The tilting head of a positioner is a welded box, open below, and it lacks its rear wall. Take the tilt axis at the head's mid-width as datum. The wall fits under a deck whose underside is 66 mm up, and between side plates whose inner faces are 406 mm to each side; the sides end 96 mm below the axis. Two stiffeners, 336 mm to each side, butt against the wall's inner face. A cylinder rod of 45 mm diameter runs fore and aft, 250 mm to one side. When the head leans fully back, the rod's centre crosses the wall 71 mm below the axis. For the deck's rear edge, reckon with 7.3 kN at mid-width, spanning 996 mm between the head's bearings. 60 a year, used indoors among weld spatter.

This wall stiffens the deck's rear edge and must still let the rod through. It is a flat laser-cut plate of 10 mm S355, 812 x 162 mm, which fills the space between the sides and under the deck and is welded to them.

The rod needs an opening only at the lower edge, so a notch does instead of a closed window. It is 80 mm wide and 65 mm high, which leaves 17 mm beside and above the 45 mm rod. Its upper corners have a 20 mm radius, to spare them a sharp notch in bending.

At mid-width the moment is 7.3 kN x 996 / 4 = 1.8 kNm, and the full 162 mm depth gives 42 MPa. At the notch 97 mm of depth remain, but the moment is smaller: 0.98 kNm / 15,700 mm³ = 62 MPa, without counting the deck's help.

CAD program (build123d, mm):

```python
"""Head back, drawn lying flat: x runs across from mid-width, y up from the tilt axis, z rearward from the inner face."""

from build123d import *

PLATE_T = 20  # the head's deck and side plates
TILT_Y = 250
HEAD_BOTTOM = -96
HEAD_TOP = 86
HEAD_Y = 426
BACK_T, ROD_NOTCH_W, ROD_NOTCH_H = 10, 80, 65
HEAD_IN, DECK_Z = HEAD_Y - PLATE_T, HEAD_TOP - PLATE_T

with BuildPart() as back:
    with BuildSketch():
        with Locations((0, HEAD_BOTTOM)):
            Rectangle(2 * HEAD_IN, DECK_Z - HEAD_BOTTOM, align=(Align.CENTER, Align.MIN))
        with Locations((TILT_Y, HEAD_BOTTOM)):
            RectangleRounded(ROD_NOTCH_W, 2 * ROD_NOTCH_H, 20, mode=Mode.SUBTRACT)  # for the tilt rod, head leaning back
    extrude(amount=BACK_T)

result = back.part
```
